An energy chain feeds a telescopic fork, and its upper run sags if too much hangs free. Design a support that travels with the sliding arm.

Datum: x = 0 where the chain's bend begins, y = 0 at the outer face of the arm's hanger, z = 0 at the underside of the upper run; mm.

- Upper run: from x = -715 to 0, y 4.5 to 20.5. At most 500 may hang free.
- The support passes below the chain's fixed end without touching it.
- M5 screws already hold the hanger at z = -13.5, x = -187, -157, -127, -97, -67 and -27.
- M3 socket heads, 5.5 diameter, stand out at z = -11, x = -239.5 and -214.5.
- The fork's carriage passes below z = -16.5, from y = 6 outward; the fork begins at y = 26.5.
- The hanger's face ends at z = -20. Below it, at x = -27, a belt pulley turns on the arm; its rim reaches up to z = -20.5 and out to y = 2.5.
- Load under 10 N; arm speed 150 mm/s.
- Two per robot, on mirrored sides; 600 a year.

With under 10 N to carry and little height between chain and carriage, thin sheet suits best. I use 1 mm stainless 304, laser-cut and folded twice. It needs no coating that the chain could rub off.

One leg folds down against the hanger. The shelf runs 1.2 mm below the chain, so it clears the fixed end. A lip 8.5 mm high keeps the chain from wandering off, with 2 mm of side play.

The saddle is 250 mm long and ends 2 mm short of the bend. That leaves 715 - 252 = 463 mm hanging free.

The hanger's own M5 screws hold it, through 5.5 mm holes. Holes of 7 mm clear the M3 heads. The whole pattern is repeated from both ends, so the same piece turned round fits the other side.

CAD program (OpenSCAD, mm):

```openscad
/*
Chain saddle. Travels with the arm under the chain's upper run, so that no more than 465 of it hangs free.

The solid's x counts from the saddle's middle. The brief's datum lies at x = 127, y = 121.5, z = 104.5 here.
*/

$fn = 96;
eps = 0.01;

PLATE = 6;
THICK = 10;
SPINE_IN = 86;
SPINE_OUT = SPINE_IN + PLATE;
BLOCK_H = 16;
BLOCK_SCREWS = [for (x = [-12.5, 12.5], z = [-12.5, 12.5]) [x, z]];
WALL_RAIL = [80, 106];
RAIL_SEAT = 3.5;
ARM_BLOCKS = [310, 555];
ARM_T = 11.5;
ARM_OUT = SPINE_OUT + RAIL_SEAT + BLOCK_H;
ARM_IN = ARM_OUT - ARM_T;
HANGER_OUT = ARM_OUT + THICK;
HANGER_Z = 91;
SADDLE_X = 410;
SADDLE_L = 250;
SADDLE_T = 1;
SADDLE_LIP = 8.5;
SADDLE_FOOT = 85;
HANGER_SCREWS = [for (x = [-60, -30, 0, 30, 60, 100]) [SADDLE_X + x, HANGER_Z]];
HANGER_BLOCK_SCREWS = [for (x = ARM_BLOCKS, s = BLOCK_SCREWS) [x + s[0], WALL_RAIL[1] + s[1]]];
CHAIN_Z = 35.5;
CHAIN_R = 38;
CHAIN_H = 14;
SADDLE_GAP = 1.2;  // the saddle passes under the chain's fixed end, which hangs on a welded anchor
SADDLE_Z = CHAIN_Z + 2 * CHAIN_R - CHAIN_H / 2 - SADDLE_GAP;
SHELF_OUT = ARM_IN + 45;
CLEAR_5 = 5.5;  // clearance hole for M5

t = SADDLE_T;
under = SADDLE_Z - SADDLE_T;

// Points of an arc about c, from angle a to angle b.
function arc(c, r, a, b, n = 24) =
    [for (i = [0:n]) let (w = a + (b - a) * i / n) c + r * [cos(w), sin(w)]];

// The bent sheet, in y and z.
module section() {
    hanger_bend = [HANGER_OUT + 2 * t, SADDLE_Z - 2 * t];
    lip_bend = [SHELF_OUT - 2 * t, under + 2 * t];
    polygon(concat(
        [[HANGER_OUT, SADDLE_FOOT], [HANGER_OUT + t, SADDLE_FOOT]],
        arc(hanger_bend, t, 180, 90),
        arc(lip_bend, 2 * t, -90, 0),
        [[SHELF_OUT, SADDLE_Z + SADDLE_LIP], [SHELF_OUT - t, SADDLE_Z + SADDLE_LIP]],
        arc(lip_bend, t, 0, -90),
        arc(hanger_bend, 2 * t, 90, 180)
    ));
}

// Holes through the upright flange, alike from both ends.
module saddle_holes(d, points)
    for (p = points, e = [1, -1])
        translate([e * (p[0] - SADDLE_X), HANGER_OUT - eps, p[1]])
            rotate([-90, 0, 0])
                cylinder(d = d, h = t + 2 * eps);

difference() {
    rotate([90, 0, 90])
        linear_extrude(SADDLE_L, center = true)
            section();

    // for the hanger's screws
    saddle_holes(CLEAR_5, HANGER_SCREWS);

    // to let the block screws' heads through
    saddle_holes(7, [for (p = HANGER_BLOCK_SCREWS) if (p[1] < SADDLE_Z && p[0] < SADDLE_X) p]);
}
```
